A camera head has a service opening in each side, through which a technician reaches the camera's plug. This part closes one. Datum: the head's tilt axis; x forward, z up.

- Opening: x 3 to 33, z 18.5 to 29.5 mm, in a flat side of 316 stainless.
- A 1.5 mm O-ring lies in a groove 2 mm outside the opening's edge; the groove reaches 3.05 mm out.
- M2.5 blind threads at (4, 35.3), (36, 35.3), (22, 12.7) and (36, 12.7).
- The flat side runs from x = −9 to 53 and from z = 8 to 38; small overhangs above are allowed.
- A fixed plate stands 6 mm from the side as the head tilts, so cover and fastenings must pass.
- Water at 0.3 MPa outside, air inside.
- One part for both sides; 120 a year.

The groove is already in the head, so a flat plate is enough. It can be laser cut with its four holes and needs no machining. I use the head's own 316, so there is no galvanic couple beside the O-ring.

The water presses on a strip about 15 mm wide between the O-ring's long sides. At 2 mm thick the plate sees 0.3 × 15²/8 = 8.4 N mm per mm of length, or 13 MPa, and stays flat on its seal. With low button heads of 1.4 mm it takes 3.4 of the 6 mm of room.

The outline is 54.5 × 30 mm with 3 mm corners. It covers the groove all round and leaves 3.7 mm from the screw centres to the long edges. The 2.9 mm holes are plain on both faces, so nothing is handed and one plate fits either side.

The model, in OpenSCAD:

```openscad
// Head cover. Its origin lies on the head's side, 24 straight above the tilt axis; X points forward and Y up. The same plate serves both sides.

$fn = 96;
eps = 0.01;

CLEAR_2_5 = 2.9;  // ISO 273 medium
LENS_Z = 24;
HEAD_COVER = [-8, 46.5, 9, 39];
HEAD_COVER_T = 2;
HEAD_COVER_R = 3;
HEAD_COVER_SCREWS = [
    for (x = [4, 36]) [x, LENS_Z + 11.3],
    for (x = [22, 36]) [x, LENS_Z - 11.3]
];  // with the head tilted up 60 degrees, the lower two stand above the fixed plates, where a driver reaches them

module panel(x0, x1, y0, y1, r) {
    offset(r)
        translate([x0 + r, y0 + r])
            square([x1 - x0 - 2 * r, y1 - y0 - 2 * r]);
}

x0 = HEAD_COVER[0];
x1 = HEAD_COVER[1];
z0 = HEAD_COVER[2];
z1 = HEAD_COVER[3];

difference() {
    linear_extrude(HEAD_COVER_T)
        panel(x0, x1, z0 - LENS_Z, z1 - LENS_Z, HEAD_COVER_R);
    for (s = HEAD_COVER_SCREWS)
        translate([s[0], s[1] - LENS_Z, -eps])
            cylinder(d = CLEAR_2_5, h = HEAD_COVER_T + 2 * eps);
}
```
